At the end of three gearboxes in a cleaning robot, two for wheels and one for a side brush, one piece has to be both last gear and output shaft, with a peak of 0.6 N m and up to 36 N across it from a wheel centred 12 mm below the gearbox's datum plane. Along the axis from that plane, a ball bearing of 7 mm bore sits from −7.2 to −2.2, the driving pinion (module 0.8, 12 teeth, shift +0.3, 17.6 mm away) spans 4.0 to 8.7, and the cover begins at 9.2 with a 5.65 mm bore through to 11.7. The hub slips on below the bearing with a hexagonal socket of 5.75 mm across flats and 6 mm depth, held by a 2.9 mm thread-forming screw, and 360,000 pieces are needed a year.

Making gear and shaft in one piece saves a joint that would have to carry the full torque. Acetal, injection moulded, suits the teeth, the plain journal and the screw thread.

The centre distance gives 2 × 17.6 / 0.8 − 12 = 32 teeth, with a shift of −0.3 to match the pinion. The face is 4.3 mm wide: 0.6 N m / 12.8 mm = 47 N, and 47 / (4.3 × 0.8 × 0.32) = 43 MPa at the roots.

The journal is 7.02 mm, a light press in the bearing, with a shoulder behind it. The hexagon is 5.55 mm across flats, so its corners pass through the bearing. The wheel's 36 N, 4.8 mm beyond the bearing, stresses the hexagon's root in bending by about 10 MPa. The peak torque adds 600 N mm / (0.188 × 5.55³ mm³) = 19 MPa of shear there; together they make √(10² + 3 × 19²) = 34 MPa, about half of acetal's yield stress. A 5.4 mm stub runs in the cover.

The web is cored by 2.1 mm and the shaft is hollow from both ends, one of them the screw's pilot, so that thick places shrink less. The gate is on the stub's end.

The model, in build123d:

```python
"""Output gear."""

import math
from build123d import *

DRAFT = 1.0
RIB_DRAFT = 0.6
BIG, SMALL = 2.9, 2.2  # thread-forming screws
PILOT = {BIG: 2.3, SMALL: 1.7}
ARM_OUT = 11.7
GEAR_OUT = (0.8, 32, -0.3)
GEAR_L = 9.0
BACKLASH = 0.14
OUTPUT_FACE = 4.3
OUTPUT_BEARING = (7.0, 14.0, 5.0)  # 687
BEARING_Z = -7.2
HEX_AF = 6.0
HEX_L = 6.0
OUTPUT_END, OUTPUT_STUB = BEARING_Z - HEX_L, 2.7


def polar(r, angle, centre=(0, 0)):
    return centre[0] + r * math.cos(math.radians(angle)), centre[1] + r * math.sin(math.radians(angle))


def figure(*corners, r=0):
    """A closed outline through corners (x, y) or (x, y, radius); r rounds those that name no radius."""
    with BuildSketch() as sketch:
        with BuildLine():
            Polyline(*[c[:2] for c in corners], close=True)
        make_face()
        for c in corners:
            if radius := c[2] if len(c) > 2 else r:
                fillet(sketch.vertices().sort_by_distance(c[:2])[0], radius)
    return sketch.face()


def disc(r, at=(0, 0)):
    return Pos(*at) * Face(Wire.make_circle(r))


def hexagon(across_flats):
    return figure(*[polar(across_flats / math.sqrt(3), 60 * k) for k in range(6)])


def drafted(sketch, start, end, draft=DRAFT, on=Plane.XY):
    """The sketch extruded from start to end above the plane, narrowing by the draft on the way."""
    body = Solid.extrude(Pos(0, 0, start) * sketch.face(), (0, 0, end - start))
    if draft:
        sides = [f for f in body.faces() if abs(f.normal_at().Z) < 0.01]
        body = body.draft(sides, Plane((0, 0, start), z_dir=(0, 0, end - start)), draft)
    return on.location * body


def revolved(*profile, at=(0, 0), on=Plane.XY):
    """A profile of (r, z) or (r, z, radius) turned about the plane's normal; its seam lies toward the plane's +y."""
    return on.location * Pos(*at) * Solid.revolve(Plane.YZ * figure(*profile), 360, Axis.Z)


def pad(*args, **words):
    add(drafted(*args, **words))


def cut(*bodies):
    add(list(bodies), mode=Mode.SUBTRACT)


def bores(places, d, start, end, draft=0, on=Plane.XY):
    return [drafted(disc(d / 2, at), start, end, draft, on) for at in places]


def holes(*args, **words):
    cut(*bores(*args, **words))


def pilots(places, screw, mouth, end):
    """Drafted holes for thread-forming screws."""
    holes(places, PILOT[screw] + 0.05, mouth, end, RIB_DRAFT)


def teeth(module, count, shift):
    """An involute spur gear at 20 degrees, with a tooth on +x."""
    pitch, angle = module * count / 2, math.radians(20)
    base, tip, root = pitch * math.cos(angle), pitch + module * (1 + shift), pitch - module * (1.25 - shift)
    involute = lambda r: math.tan(math.acos(base / r)) - math.acos(base / r)
    half = (math.pi / 2 + 2 * shift * math.tan(angle) - BACKLASH / 2) / count + involute(pitch)
    start = max(base, root)
    flank = [(r, math.degrees(half - involute(r))) for r in (start + (tip - start) * f for f in (0, 0.2, 0.55, 1))]
    edges = []
    for k in range(count):
        middle = 360 * k / count
        rising, falling = ([polar(r, middle + s * a) for r, a in flank] for s in (-1, 1))
        feet = [polar(root, middle - flank[0][1]), polar(root, middle + flank[0][1]), polar(root, middle + 360 / count - flank[0][1])]
        edges += [Edge.make_spline(rising), Edge.make_line(rising[-1], falling[-1]), Edge.make_spline(falling[::-1]), Edge.make_line(*feet[1:])]
        if root < base:
            edges += [Edge.make_line(feet[0], rising[0]), Edge.make_line(falling[0], feet[1])]
    return Face(Wire(edges))


seat, foot = OUTPUT_BEARING[0] / 2 + 0.01, GEAR_L - 0.3 - OUTPUT_FACE
with BuildPart() as part:
    pad(teeth(*GEAR_OUT), foot, foot + OUTPUT_FACE, 0)
    cut(revolved((5.2, foot), (9.2, foot), (9.0, foot + 2.1), (5.4, foot + 2.1)))
    add(revolved((0, BEARING_Z + 0.1), (seat - 0.3, BEARING_Z + 0.1), (seat, BEARING_Z + 0.5), (seat, BEARING_Z + 5), (4.1, BEARING_Z + 5),
                 (4.2, foot), (4.2, GEAR_L), (OUTPUT_STUB, GEAR_L), (OUTPUT_STUB, ARM_OUT - 0.5), (OUTPUT_STUB - 0.4, ARM_OUT - 0.1),
                 (0, ARM_OUT - 0.1)))
    pad(hexagon(HEX_AF - 0.45), BEARING_Z + 0.1, OUTPUT_END + 0.2, RIB_DRAFT)
    pilots([(0, 0)], BIG, OUTPUT_END, OUTPUT_END + 9)
    holes([(0, 0)], 3.0, ARM_OUT, OUTPUT_END + 10.5, RIB_DRAFT)

result = part.part
```
